The robot's body shell, 2 mm aluminium and about 12 kg, rests on a wheel guard along each side. Please design the ledge inside the shell that does the resting.

Measure inboard from the inner face of the shell's side. M6 screws come up from the wheel arch at 24 mm, through slots in the guard, at 140 and 400 mm either side of mid-length. A foam seal lies on the guard from 49 to 63 mm and needs a face to press against. The shell's end walls are 1,056 mm apart inside.

Jolts of 3 g put about 45 N on each of the eight screws. Below is spray, above are electronics, so no water may climb past the screws. We need 200 a year.

A flat strip is enough. It is 2 mm 5052, like the shell, and is welded along the side and to both end walls, so it fills the full 1,056 mm.

It is 66 mm wide, which takes it 3 mm past the inner edge of the seal. The load is small: 45 N at 24 mm from the weld bends it with 1,080 N mm. If only 48 mm of its length helped, that would be about 34 MPa.

A 2 mm sheet is too thin for a useful M6 thread, so each screw gets a 9 mm hole for a rivet nut. The nuts have closed ends, which stops water from creeping up the thread. It could still creep round the nut, through the 9 mm hole, so the nuts are set after welding, with sealant under their heads. The holes are symmetrical about mid-length, so the same strip turned round fits the other side. Laser cutting makes outline and holes in one go.

The model, in CadQuery:

```python
"""Shell ledge. The shell rests on the wheel guards by these.

x counts outward from the robot's middle: the inner face of the shell's side is at x = 296, and inboard is toward smaller x.
y counts from mid-length, and z from the ledge's underside.
"""

import cadquery as cq

BLIND_NUT_HOLE = 9

SKIN = 2
BODY_X = 298
TAIL_Y = -540
NOSE_Y = 522
LEDGE_X = 230
LEDGE_SCREWS = [(272, y) for y in (-400, -140, 140, 400)]

half = (NOSE_Y - TAIL_Y - 3 * SKIN) / 2
ledge = (
    cq.Workplane("XY")
    .moveTo(LEDGE_X, -half)
    .lineTo(BODY_X - SKIN, -half)
    .lineTo(BODY_X - SKIN, half)
    .lineTo(LEDGE_X, half)
    .close()
    .pushPoints(LEDGE_SCREWS)
    .circle(BLIND_NUT_HOLE / 2)
    .extrude(SKIN)
)

result = ledge
```
